A 2 kg MIG torch is held close to the arc, and no welding current may find its way from it into the machine. The clamp you design is the electrical barrier as well as the grip.

Torch: round body of 16 mm, free over 42 mm of its length. Holder: an 8 mm steel pin at right angles to the torch, pointing at its axis. The pin stands 32 mm out of a face that is 45 from that axis. It has a flat, 3 from its centre and 16 long, whose middle is 26 from the torch's axis. An M5 wing screw must bear on this flat, so that the torch can be moved along the pin by hand but not turned.

The torch itself is changed with a hex key, rarely. It gets warm there, with some spatter. 60 a year.

The barrier must carry load and stand warmth, so I mill the clamp from phenolic laminate, which insulates and does not soften like common plastics.

The block is 58 x 24 x 24. The torch sits in a 16 mm bore, slit 1.5 wide to the near end. An M4 screw closes it, 14 from the torch's axis. At the other end the pin enters a blind hole, 26 deep. Its floor leaves 4 mm of laminate before the torch, so steel and torch cannot meet. The M4 screw lies beyond the torch and does not touch the pin.

Laminate threads wear when turned often, so the wing screw runs in a brass insert, 26 from the torch's axis, over the pin's flat. The insert is 8 long. That is why the block reaches 14 above the pin's axis and only 10 below: 4 to the pin's surface and 10 for the insert and its room.

Of the torch's 42 mm free length the clamp uses 24.

The part in FreeCAD (millimetres):

```python
"""Torch clamp. Of laminate, which insulates the torch; about the torch's axis."""

import FreeCAD as App
import Part
from FreeCAD import Vector

TORCH_REACH = 64
TORCH_NECK = 16
WING_AT = 38
KNUCKLE_PIN_D = 8
INSERT_L = 8
PITCH = {3: 0.5, 4: 0.7, 5: 0.8, 6: 1, 8: 1.25, 10: 1.5, 12: 1.75, 16: 2, 24: 3}
CLEAR = {3: 3.4, 4: 4.5, 5: 5.5, 6: 6.6, 8: 9, 10: 11, 12: 13.5}
DOWN = Vector(0, 0, -1)
RIGHT = Vector(1, 0, 0)
AWAY = Vector(0, 1, 0)


def hole(shape, d, depth, along, mouth):
    return shape.cut(Part.makeCylinder(d / 2, depth, Vector(*mouth), along))


def ream(shape, d, depth, along, mouth):
    """A through hole, H7."""
    return hole(shape, d, depth, along, mouth)


def seat(shape, d, depth, along, mouth):
    """A blind hole with a flat floor, H7."""
    return hole(shape, d, depth, along, mouth)


def counterbore(shape, d, depth, along, mouth):
    return hole(shape, d, depth, along, mouth)


def tap(shape, m, depth, along, mouth, through=False):
    """A coarse metric thread. A blind one is drilled three pitches deeper."""
    shape = hole(shape, m, depth, along, mouth)
    if not through:
        shape = hole(shape, m - PITCH[m], depth + 3 * PITCH[m], along, mouth)
    return shape


SLIT = 1.5
TORCH_PINCH, TORCH_CLAMP_LOW, TORCH_CLAMP_TOP = 14, -10, 14

high = TORCH_CLAMP_TOP - TORCH_CLAMP_LOW
clamp = Part.makeBox(58, 24, high, Vector(-38, -12, TORCH_CLAMP_LOW))
corners = [e for e in clamp.Edges if e.BoundBox.ZLength > high / 2]
clamp = clamp.makeFillet(3, corners)
clamp = ream(clamp, TORCH_NECK, high, DOWN, (0, 0, TORCH_CLAMP_TOP))
clamp = seat(clamp, KNUCKLE_PIN_D + 0.05, 26, RIGHT, (-38, 0, 0))
clamp = tap(clamp, 8, INSERT_L + 2, DOWN, (WING_AT - TORCH_REACH, 0, TORCH_CLAMP_TOP))  # for a brass insert
clamp = counterbore(clamp, CLEAR[4], 12, AWAY, (TORCH_PINCH, -12, 0))
clamp = tap(clamp, 4, 24, AWAY, (TORCH_PINCH, -12, 0), through=True)
clamp = clamp.cut(Part.makeBox(20, SLIT, high, Vector(0, -SLIT / 2, TORCH_CLAMP_LOW)))

result = clamp
Part.show(result)
```
